You have the stationary core of an outrunner motor for a drone. It holds the stator and both bearings, and hangs under a nylon pod. Datum: a point on the axis; z up.

The pod's face is at z 8.5 and takes four M4 screws on a 62 mm circle at 65, 115, 245 and 295°. It has a rim of 80.1 mm inside. Over the upper bearing it has a recess 21 mm across and 1 mm deep, and behind that an 18 mm hole, so the ring can move and the shaft's end turns free.

Stator: 44 mm bore, stack from z -11 to -1, windings up to z 1.5 out to 34 mm radius. The rotor turns round it with only 0.4 mm of air gap; the bell is 82 mm across, and its rim is at z -1.

Bearings are 10 x 19 x 5 mm, at z -12.2 to -7.2 and 3.5 to 8.5. The lower one takes the thrust. The upper one gets a wave washer 18.8 mm across, which works in a 1 mm gap below it.

Three 3.2 mm wires go up at 27 mm radius, at 0°. Loads: 78 N up, 2.5 N m. Cooling matters, so does mass. 400 a year.

The 0.4 mm air gap decides how this is made: stator seat and both bearing seats are turned in one chucking, so they share an axis. 7075 keeps thin sections strong; it is hardly stiffer than 6061.

The lower seat is 18.99 mm, a light press, because that bearing takes the thrust. The upper is 19.02 mm, so its ring can slide under the wave washer's preload. The washer rests on a step at z 2.5. A shoulder at z -1 stops the stator.

Between the bearings' tube and the stator's I mill four slots right through, 8 mm wide. They take out metal that carries little and open more of the hot core to the air, though the pod closes them on top, so none flows through. Four webs, 2.8 mm at their narrowest, join two tubes with over 2 mm of wall each.

The flange is 5.5 mm thick and 79.8 mm across, and starts 1.5 mm above the windings. Two large curved windows and two small ones lighten it, and one large one passes the wires. The four M4 threads stand in the solid parts between the windows.

CAD program (FreeCAD, mm):

```python
"""Motor base."""

from math import cos, radians, sin

import FreeCAD as App
import Part
from FreeCAD import Vector

BASE_D, BASE_Z, STATOR_SEAT = 79.8, (3, 8.5), 44
STACK = (-11, -1)
BEARING, BEARING_SEAT, BEARING_Z = (10, 19, 5), 18.99, (-12.2, 3.5)  # 6800; the lower one a light press in its seat, with retaining compound
FLOATING_SEAT = 19.02
WAVE_GAP = 1
MOTOR_PCD = 62
MOTOR_SCREWS = (65, 115, 245, 295)
BASE_WINDOWS, BASE_WINDOW_R = ((0, 84), (180, 84), (90, 4), (270, 4)), (31, 13)  # middle, arc; radius, width
BASE_SLOTS, BASE_SLOT_R = 4, (15.8, 8, 50)  # between the bearings' tube and the stator's, which four webs join: radius, width, arc


def polar(r, angle):
    return Vector(r * cos(radians(angle)), r * sin(radians(angle)), 0)


def disc(d, center):
    return Part.Face(Part.Wire(Part.makeCircle(d / 2, center)))


def prism(faces, low, high):
    """The faces, each extruded from low to high."""
    return [f.translated(Vector(0, 0, low)).extrude(Vector(0, 0, high - low)) for f in faces]


def turned(profile):
    """A profile of (radius, z) points, revolved about z."""
    points = [Vector(r, 0, z) for r, z in profile]
    face = Part.Face(Part.makePolygon(points + points[:1]))
    return face.revolve(Vector(0, 0, 0), Vector(0, 0, 1), 360)


def motor_screws():
    return [polar(MOTOR_PCD / 2, a) for a in MOTOR_SCREWS]


def arc_slot(radius, width, middle, arc):
    start, end = middle - arc / 2, middle + arc / 2
    inner, outer = radius - width / 2, radius + width / 2
    start_tip = polar(radius, start) + polar(width / 2, start - 90)
    end_tip = polar(radius, end) + polar(width / 2, end + 90)
    arcs = [
        Part.Arc(polar(outer, start), polar(outer, middle), polar(outer, end)),
        Part.Arc(polar(outer, end), end_tip, polar(inner, end)),
        Part.Arc(polar(inner, end), polar(inner, middle), polar(inner, start)),
        Part.Arc(polar(inner, start), start_tip, polar(outer, start)),
    ]
    return Part.Face(Part.Wire([a.toShape() for a in arcs]))


def base_windows():
    return [arc_slot(*BASE_WINDOW_R, middle, arc) for middle, arc in BASE_WINDOWS]


def base_slots():
    radius, width, arc = BASE_SLOT_R
    return [arc_slot(radius, width, 360 / BASE_SLOTS * k, arc) for k in range(BASE_SLOTS)]


def base_profile():
    seat, low, outer = STATOR_SEAT / 2 - 0.02, BEARING_Z[0], BEARING_SEAT / 2
    outside = [(seat - 0.5, low), (seat, low + 0.5), (seat, STACK[1]), (seat + 1.5, STACK[1]), (seat + 1.5, BASE_Z[0]), (BASE_D / 2, BASE_Z[0]),
               (BASE_D / 2, BASE_Z[1] - 0.5), (BASE_D / 2 - 0.5, BASE_Z[1])]
    upper, step = FLOATING_SEAT / 2, BEARING_Z[1] - WAVE_GAP
    inside = [(upper + 0.3, BASE_Z[1]), (upper, BASE_Z[1] - 0.3), (upper, step), (outer - 1, step), (outer - 1, low + BEARING[2]),
              (outer, low + BEARING[2]), (outer, low + 0.3), (outer + 0.3, low)]
    return outside, inside


outside, inside = base_profile()
base = turned([*outside, *inside])
base = base.cut(prism([*base_windows(), *(disc(4, p) for p in motor_screws())], BASE_Z[0] - 1, BASE_Z[1]))
base = base.cut(prism(base_slots(), BEARING_Z[0], BASE_Z[1]))

result = base
Part.show(result)
```
